A thin plastic cover sits on the floor plate of a small aircraft, and I need the piece that ties its edge to that plate. There are four per aircraft, so 400 a year.

Take the plate's top face as z = 0. One M3 x 8 screw comes up through the 2 mm plate. The cover's inner wall stands 4.3 mm outward of that screw's axis. The cover's own M3 screw comes in horizontally through the wall, 6 mm above the plate and 5 mm along the wall from the first screw. Depots take the cover off often, so this second thread gets the wear.

People will lift the whole 7.2 kg aircraft by its cover, which is 18 N upward on each piece. It lives outdoors, in spray.

Two M3 threads at right angles are the whole job, and the cover's screw is undone often. That asks for metal threads. Aluminium 6061 bar, anodised against the spray, gives them without inserts.

The block is 8 x 14 x 10 mm, sawn from flat bar and then drilled and tapped in a jig, so it needs no milling. With the plate screw in the middle of the 8 mm width, the outer face lies 4 mm from its axis. That leaves 0.3 mm to the cover, which the screw draws in.

The two axes are 5 mm apart, so 2 mm of metal stays between the threads and they can both run right through. The plate's screw has 6 mm of thread. The 14 mm length leaves 2 mm beyond that hole and 4 mm beyond the other. A load of 18 N is small for either thread.

The part in build123d (millimetres):

```python
"""Canopy block."""

from build123d import *

PLATE_T = 2
LOWER_Z = 352
DECK_Z = LOWER_Z + PLATE_T
BLOCK_W = 8
BLOCK_L = 14
BLOCK_H = 10
BLOCK_FOOT = 3.5
BLOCK_CROSS = 1.5
CANOPY_SCREW_Z = 360
BASE = (Align.CENTER, Align.CENTER, Align.MIN)
CUT = Mode.SUBTRACT


def rod(d, at, way, length, mode=Mode.ADD):
    """A cylinder from a point along a direction."""
    with Locations(Plane(at, z_dir=way)):
        Cylinder(d / 2, length, align=BASE, mode=mode)


def posts(d, points, z0, z1, mode=Mode.ADD):
    with Locations([(x, y, z0) for x, y in points]):
        Cylinder(d / 2, z1 - z0, align=BASE, mode=mode)


with BuildPart() as block:
    Box(BLOCK_W, BLOCK_L, BLOCK_H, align=BASE)
    posts(3, [(0, BLOCK_FOOT)], 0, BLOCK_H, CUT)
    rod(3, (-BLOCK_W / 2, -BLOCK_CROSS, CANOPY_SCREW_Z - DECK_Z), (1, 0, 0), BLOCK_W, CUT)

result = block.part
```
